- Holds one motor of a hexacopter at the end of a frame arm; fitted by hand, without tools.
- Datum: motor axis at the frame's underside, x outward, z up.
- Motor: 7 x 20 mm can, bottom at z = -6.4, pushed in from above. Two 0.8 mm leads leave below and go inward; their plug, 4.25 x 3.2 mm, must pass.
- Frame: 1.6 mm plate with a fork 8.6 mm wide, open outward, root at x = -5 with 3.6 mm corners.
- Leg, 3 mm wide, pushed up from below: a post at x = 4.5 to 6.7 ends at z = -3 and must be gripped; a sloping limb crosses from x = -8.5 to -5.7 at z = -8.2, to -12.8 to -10 at z = 0. The hook at the top of that limb passes up through the holder first, at x = -13.1 to -8.7, and catches the frame.
- Loads: 0.25 N up and 3.5 mN m from the motor; 4.3 N up from the leg.
- The motor runs warm.
- 12,000 a year.

At 12,000 a year, with a part that must spring on a motor and take knocks, moulded PA6 fits.

The neck is 8.5 mm wide and slides into the fork until it meets the root. The base lies below the frame and the sleeve above it. Two wedges under the sleeve crush by 0.15 mm and clamp the plate.

The drafted bore clears the can; four ribs do the holding. In the closed base they only guide it. Above the neck they stand 0.15 mm into it a side, where a 1 mm slit lets the sleeve's halves spring. Arched windows leave the can open to the air.

Below the seat a 5.8 mm hole passes the plug, whose diagonal is 5.3 mm. The tail is hollow, so the leads run inward beside the leg, which has a slot 3.3 mm wide. A socket with four crush ribs at its end grips the post. A pin cores the bore, the cavity cores the underside, and two slides form the outside.

Above the post the socket is cored on, but only 2 mm wide along x, so that the steel draws down between two of the ribs, which stand 2.05 mm apart. At the socket's full 2.3 mm it would shave 0.125 mm off each, and they grip by only 0.075 mm.

The model, in CadQuery:

```python
"""Motor holder."""

import math
import cadquery as cq

PLAY = 0.3  # between moulded pieces
DRAFT = 1
FINE_DRAFT = 0.6
SEAT = 0.05  # on each side of the neck in its fork, and of the leg's post in its socket
LEAD_IN = 0.3
RIB_D, RIB_CRUSH, RIB_LEAD = 1.2, 0.15, 1.2  # a round crush rib: its diameter, how far it stands into the motor (half as far into the leg's post), and the length of its point
FRAME_Z, FRAME_T = 22.4, 1.6
FORK_W, FORK_ROOT, FORK_CORNER = 8.6, -5, 3.6
CAN_D = 7
MOTOR_Z = 16
BASE_H, HOLDER_W = 8.2, 10
BASE_WAIST, NOSE_X, NOSE_R = 2, 4.4, 4.2
TAIL_X, TAIL_W, TAIL_CUT_X, TAIL_CUT_H = -11.7, 6.8, 2.6, 3.8
BEAD, BEAD_H = 0.5, 2.4
SLEEVE_D, SLEEVE_TOP, CROWN_D, CROWN_H, CROWN_R, SLEEVE_CHAMFER = 13, 12.4, 9.2, 1.7, 1, 0.5
NECK_H, NECK_W = 2, FORK_W - 2 * SEAT
WEDGE_L = 3.5  # a wedge under each side of the sleeve crushes on the prong and clamps it to the base
SLIT_W = 1
BORE_D, BORE_RIBS = 7.2, (30, 150, 210, 330)  # the bore has draft and clears the can; four ribs guide it in the closed base, and grip it above the neck, where the sleeve's halves spring
WINDOW_W, WINDOW_Z, WINDOW_TOP = 6, 3.5, 10
LEAD_HOLE_D = 5.8  # it passes the motor's plug
HOLLOW_X, HOLLOW_W, HOLLOW_R, HOLLOW_ROOF = (-9.5, -4.8), 5.5, 0.5, 1.2  # the tail is cored from below, and the leads run in it beside the leg
SLOT_X, LEAD_GAP = -8.7, 2.4
LEG_W = 3
TOE_X = 6.7
POST_T, POST_TOP = 2.2, 19.4  # the short limb is pressed home in its socket, between four ribs
POST_RIB_L = 2  # those ribs grip only its end, so that a thumb pushes it home


def mirrored(half):
    """The corners of an outline that is symmetric about the x axis."""
    return [(x, -y) for x, y in reversed(half) if y] + list(half)


def slope(angle):
    return math.tan(math.radians(angle))


def crush_rib(length):
    """It stands on z = 0, its point upward."""
    return (
        cq.Workplane("XZ")
        .polyline([(0, 0), (RIB_D / 2, 0), (RIB_D / 2, length - RIB_LEAD), (RIB_D / 10, length), (0, length)])
        .close()
        .revolve(360, (0, 0, 0), (0, 1, 0))
    )


def motor_rib():
    """It stands on the motor's seat, and swells by its crush along the neck; the sleeve's halves spring off the core pin."""
    seat, full = MOTOR_Z - FRAME_Z, RIB_D / 2
    return (
        cq.Workplane("XZ")
        .polyline([(0, seat), (full - RIB_CRUSH, seat), (full - RIB_CRUSH, 0), (full, NECK_H), (full, SLEEVE_TOP - RIB_LEAD), (RIB_D / 10, SLEEVE_TOP), (0, SLEEVE_TOP)])
        .close()
        .revolve(360, (0, 0, 0), (0, 1, 0))
    )


def holder_bore():
    """The room for the motor, with its seat, lead-in and ribs, and the slit across the sleeve."""
    seat, rib = MOTOR_Z - FRAME_Z, (CAN_D + RIB_D) / 2 - RIB_CRUSH
    mouth, grip = BORE_D / 2 + (SLEEVE_TOP - seat) * slope(FINE_DRAFT), motor_rib()
    bore = (
        cq.Workplane("XZ")
        .polyline([(0, seat), (BORE_D / 2, seat), (mouth, SLEEVE_TOP - LEAD_IN), (mouth + LEAD_IN, SLEEVE_TOP), (0, SLEEVE_TOP)])
        .close()
        .revolve(360, (0, 0, 0), (0, 1, 0))
    )
    for angle in BORE_RIBS:
        bore = bore.cut(grip.translate((rib, 0, 0)).rotate((0, 0, 0), (0, 0, 1), angle))
    slit_top = SLIT_W / 2 + SLEEVE_TOP * slope(FINE_DRAFT)
    slit = (
        cq.Workplane("XZ")
        .polyline([(-SLIT_W / 2, 0), (SLIT_W / 2, 0), (slit_top, SLEEVE_TOP), (-slit_top, SLEEVE_TOP)])
        .close()
        .extrude((HOLDER_W + SLIT_W) / 2, both=True)
    )
    return bore.union(slit)


def holder_hollows():
    """What is cored from the underside: the hole for the plug, the way of the leads, and the socket of the leg's short limb."""
    seat, roof, post = MOTOR_Z - FRAME_Z, POST_TOP - FRAME_Z, TOE_X - POST_T / 2
    way_x, way_y = HOLLOW_X[1] - 2 * HOLLOW_R, (HOLLOW_W - PLAY) / 2
    meet_x = -math.sqrt((LEAD_HOLE_D / 2) ** 2 - way_y**2)
    way = (
        cq.Workplane("XY", origin=(0, 0, -BASE_H))
        .moveTo(meet_x, -way_y)
        .threePointArc((LEAD_HOLE_D / 2, 0), (meet_x, way_y))
        .lineTo(way_x, way_y)
        .lineTo(way_x, -way_y)
        .close()
        .extrude(BASE_H + seat, taper=DRAFT)
    )
    tail = (
        cq.Workplane("XY", origin=(sum(HOLLOW_X) / 2, 0, -BASE_H))
        .placeSketch(cq.Sketch().rect(HOLLOW_X[1] - HOLLOW_X[0], HOLLOW_W).vertices().fillet(HOLLOW_R))
        .extrude(BASE_H - HOLLOW_ROOF, taper=FINE_DRAFT)
    )
    spread = 2 * (SEAT + (BASE_H + roof) * slope(FINE_DRAFT))
    socket = (
        cq.Workplane("XY", origin=(post, 0, -BASE_H))
        .rect(POST_T + spread, LEG_W + spread)
        .extrude(BASE_H + roof, taper=FINE_DRAFT)
    )
    core = (  # it is cored on, between two ledges, and draws between the ribs
        cq.Workplane("XY", origin=(post, 0, roof))
        .rect(POST_T - RIB_CRUSH - SEAT, LEG_W / 2)
        .extrude(-roof - HOLLOW_ROOF, taper=FINE_DRAFT)
    )
    socket = socket.union(core)
    rib = crush_rib(POST_RIB_L).rotate((0, 0, 0), (1, 0, 0), 180)
    along, across = (POST_T + RIB_D - RIB_CRUSH) / 2, (LEG_W + RIB_D - RIB_CRUSH) / 2
    for x, y in ((along, 0), (-along, 0), (0, across), (0, -across)):
        socket = socket.cut(rib.translate((post + x, y, roof)))
    return way.union(tail).union(socket)


bore, hollows = holder_bore(), holder_hollows()
side, lean = HOLDER_W / 2, slope(DRAFT)

# base
nose = (NOSE_X + NOSE_R / 4, NOSE_R * math.sqrt(15) / 4)
base = (
    cq.Workplane("XY")
    .polyline(mirrored([(TAIL_X, TAIL_W / 2), (-BASE_WAIST, side - BASE_WAIST * lean), (0, side), (BASE_WAIST, side - BASE_WAIST * lean), nose]))
    .threePointArc((NOSE_X + NOSE_R, 0), (nose[0], -nose[1]))
    .close()
    .extrude(-BASE_H)
)
bead = (
    cq.Workplane("XY", origin=(NOSE_X + BEAD / 2, 0, -BASE_H))
    .circle(NOSE_R + BEAD / 2)
    .extrude(BEAD_H)
    .faces(">Z")
    .edges()
    .fillet(BEAD)
)

# neck, which slides into the fork and stops on its root
neck = (
    cq.Workplane("XY")
    .rect(-2 * FORK_ROOT, NECK_W)
    .extrude(NECK_H)
    .edges("|Z")
    .fillet(FORK_CORNER)
)

# sleeve
sleeve = (
    cq.Workplane("XZ")
    .polyline([(0, NECK_H), (SLEEVE_D / 2 - SLEEVE_CHAMFER, NECK_H), (SLEEVE_D / 2, NECK_H + SLEEVE_CHAMFER), (SLEEVE_D / 2, SLEEVE_TOP - CROWN_H), (CROWN_D / 2, SLEEVE_TOP), (0, SLEEVE_TOP)])
    .close()
    .revolve(360, (0, 0, 0), (0, 1, 0))
    .edges("%CIRCLE")
    .edges(">>Z[-2]")
    .fillet(CROWN_R)
)
wedges = (
    cq.Workplane("XZ")
    .polyline([(-WEDGE_L, NECK_H), (-SLIT_W, FRAME_T - RIB_CRUSH), (SLIT_W, FRAME_T - RIB_CRUSH), (WEDGE_L, NECK_H)])
    .close()
    .extrude(side - LEAD_IN, both=True)
)
flats = (  # its two flats
    cq.Workplane("XY")
    .polyline(mirrored([(-SLEEVE_D, side - SLEEVE_D * lean), (0, side), (SLEEVE_D, side - SLEEVE_D * lean)]))
    .close()
    .extrude(SLEEVE_TOP)
)
sleeve = sleeve.union(wedges).intersect(flats)

holder = base.union(bead).union(neck).union(sleeve).cut(bore).cut(hollows)

# arched windows
flare = SLIT_W * slope(FINE_DRAFT)
window_r, window_spring = WINDOW_W / 2 + flare, WINDOW_TOP - WINDOW_W / 2
window = (
    cq.Workplane("YZ", origin=(-SLIT_W - SLEEVE_D / 2, 0, 0))
    .moveTo(-window_r, WINDOW_Z - flare)
    .lineTo(window_r, WINDOW_Z - flare)
    .lineTo(window_r, window_spring)
    .threePointArc((0, window_spring + window_r), (-window_r, window_spring))
    .close()
    .extrude(SLEEVE_D / 2, taper=FINE_DRAFT)
)
holder = holder.cut(window).cut(window.mirror("YZ"))

tail_cut = (
    cq.Workplane("XZ")
    .polyline([(TAIL_X, -BASE_H), (TAIL_X + TAIL_CUT_X, -BASE_H), (TAIL_X, TAIL_CUT_H - BASE_H)])
    .close()
    .extrude(HOLDER_W, both=True)
)
holder = holder.cut(tail_cut)

for width, top, height in (
    (LEG_W + PLAY, 0, BASE_H),  # slot for the leg's long limb
    (HOLLOW_W - PLAY, -HOLLOW_ROOF, LEAD_GAP),  # the leads leave beside it
    (HOLLOW_W - PLAY, MOTOR_Z - FRAME_Z, BASE_H),  # no feather edge where the core breaks out
):
    slot = cq.Workplane("XY", origin=(TAIL_X, 0, top - height)).box(SLOT_X - TAIL_X, width, height, centered=(False, True, False))
    holder = holder.cut(slot)

result = holder
```
